To free a live centre from the tailstock, the lathe's screw pushes on the end of its hollow shank. This part closes that end, keeps the grease in and takes the push.

- Shank end: M16 × 1 thread, 12 mm deep, with a 60° countersink 18 mm across at the end face. The face is flat out to 20.5 mm.
- The screw must meet the part 1.5 mm outside the end face, close to the axis.
- Ejecting force: up to 5 kN, which should not pass through the thread.
- Inside, the bore is free for 59 mm.
- A repair shop removes it with a screwdriver to regrease a bearing.
- Needed: 5,000 a year.

The push has to reach the shank without loading the thread, so I let a 60° cone under the head rest in the countersink. It bears between 16 and 18 mm across, which is 53 mm², so 5 kN gives 94 MPa. The 20 mm head stays 0.2 mm off the end face; if it touched first, the cone would not seat. The same cone closes the bore.

That stress is modest, so free-cutting steel 11SMnPb30 will do, turned and threaded from bar and blackened. The thread only holds the plug in place, and about 5.6 mm of it engages. A 2 mm wide neck behind the cone gives the threading tool its run-out.

The head is crowned by 0.4 mm to its 1.5 mm height, so the screw bears near the axis. A 32 mm saw cuts the 1.5 mm screwdriver slot, 2.5 mm deep in the middle and ending short of the rim; whether its edges mark is to be tested.

The part in build123d (millimetres):

```python
"""Plug."""

from math import radians, tan
from build123d import *

EDGE = 0.5
CENTRE_SLOPE = tan(radians(30))  # of the 60 degree centre seats, DIN 332
PLUG_HEAD_D, PLUG_PROUD, CROWN_H, PLUG_GAP = 20, 1.5, 0.4, 0.2
PLUG_D, PLUG_PITCH, PLUG_L = 16, 1, 10  # M16 x 1, ISO 261
PLUG_NECK_D, PLUG_RELIEF_W, PLUG_CHAMFER = PLUG_D - 1.6, 2 * PLUG_PITCH, 0.7
TAIL_MOUTH_D = PLUG_D + 2  # the cone under the head seals in the tail's centre seat
PLUG_CONE_D, PLUG_CONE_Z = TAIL_MOUTH_D + 2 * PLUG_GAP * CENTRE_SLOPE, (PLUG_D - TAIL_MOUTH_D) / 2 / CENTRE_SLOPE
PLUG_THREAD_Z = PLUG_CONE_Z - PLUG_RELIEF_W
SLOT_W = 1.5
SLOT_DEPTH, SLOT_SAW_D = 2.5, 32  # the floor is an arc
UP = (Align.CENTER, Align.CENTER, Align.MIN)


def disc(d, z0, z1, mode=Mode.ADD):
    with Locations((0, 0, z0)):
        Cylinder(d / 2, z1 - z0, align=UP, mode=mode)


def funnel(d0, d1, z0, z1, mode=Mode.SUBTRACT):
    with Locations((0, 0, z0)):
        Cone(d0 / 2, d1 / 2, z1 - z0, align=UP, mode=mode)


def rim(piece, d, z):
    """The circular edge of diameter d at height z."""
    return [e for e in piece.edges().filter_by(GeomType.CIRCLE)
            if abs(2 * e.radius - d) < 0.001 and (e.arc_center - Vector(0, 0, z)).length < 0.001]


rim_z, crown_r = PLUG_PROUD - CROWN_H, PLUG_HEAD_D / 2 - EDGE
with BuildPart() as plug:
    disc(PLUG_HEAD_D, PLUG_GAP, rim_z)
    funnel(PLUG_D, PLUG_CONE_D, PLUG_CONE_Z, PLUG_GAP, Mode.ADD)
    disc(PLUG_NECK_D, PLUG_THREAD_Z, PLUG_CONE_Z)
    disc(PLUG_D, -PLUG_L, PLUG_THREAD_Z)
    chamfer(rim(plug, PLUG_HEAD_D, rim_z), EDGE)
    chamfer(rim(plug, PLUG_D, -PLUG_L), PLUG_CHAMFER)
    with BuildSketch(Plane.XZ):
        with BuildLine():
            crown = TangentArc((0, PLUG_PROUD), (crown_r, rim_z), tangent=(1, 0))
            Polyline(crown @ 1, (0, rim_z), crown @ 0)
        make_face()
    revolve(axis=Axis.Z)
    with BuildSketch(Plane.YZ), Locations((0, PLUG_PROUD - SLOT_DEPTH + SLOT_SAW_D / 2)):
        Circle(SLOT_SAW_D / 2)
    extrude(amount=SLOT_W / 2, both=True, mode=Mode.SUBTRACT)

result = plug.part
```
